Two tension springs carry part of a sweeper broom's weight. Their front ends hook into M12 eye bolts, which need a fixed anchor on the steering deck.

- Datum: the deck's top, on the centre line, at the front edges of two upright lugs. The lugs are 15 mm thick, with middles 22.5 mm either side of the centre, and rise 95 mm.
- The eye bolts run fore and aft, 78 mm above the deck and 92 mm either side of the centre. A nut on each side of the anchor sets them.
- Each spring pulls rearward with up to 1.53 kN, when the broom hangs lowest.
- The deck ends 25 mm ahead of the datum.
- Under a cover, but damp.
- One per machine, 40 a year.

Both springs pull the same way at the same height, so one upright plate can serve them. It is laser-cut from 12 mm S355, 240 mm wide, and stands on the deck against the front edges of the two lugs. The pull presses it onto them.

Even without the lugs, its foot would hold: 2 × 1,530 N × 78 mm = 239 N·m on a section of 240 × 12 mm gives 41 MPa.

Two 13.5 mm holes, 184 apart, let the eye bolts slide while their nuts are set. The plate rises 26 mm above the bolts' line and ends 28 mm outside them, so each nut has a full seat. The upper corners are rounded to 20 mm. At 12 mm thick it leaves 13 mm of deck in front for the weld.

The part in CadQuery (millimetres):

```python
"""Spring anchor, drawn flat: y points up and z forward. The origin is on the rear face, midway between the two holes, 78 above the deck's top."""

import cadquery as cq

DECK_Z = 660
DECK_T = 20
FLOAT_X = 92
FLOAT_Z = 758
SPRING_ANCHOR = (240, 12)
CLEAR = {3: 3.4, 5: 5.5, 6: 6.6, 8: 9, 10: 11, 12: 13.5, 14: 15.5, 16: 17.5}


def pair_of(pitch):
    return [(s * pitch / 2, 0) for s in (1, -1)]


(width, thickness), low = SPRING_ANCHOR, DECK_Z + DECK_T - FLOAT_Z

result = (
    cq.Workplane("XY")
    .box(width, 26 - low, thickness, centered=(True, False, False))
    .translate((0, low, 0))
    .edges("|Z and >Y")
    .fillet(20)
    .faces(">Z")
    .workplane(origin=(0, 0, 0))
    .pushPoints(pair_of(2 * FLOAT_X))
    .hole(CLEAR[12])
)
```
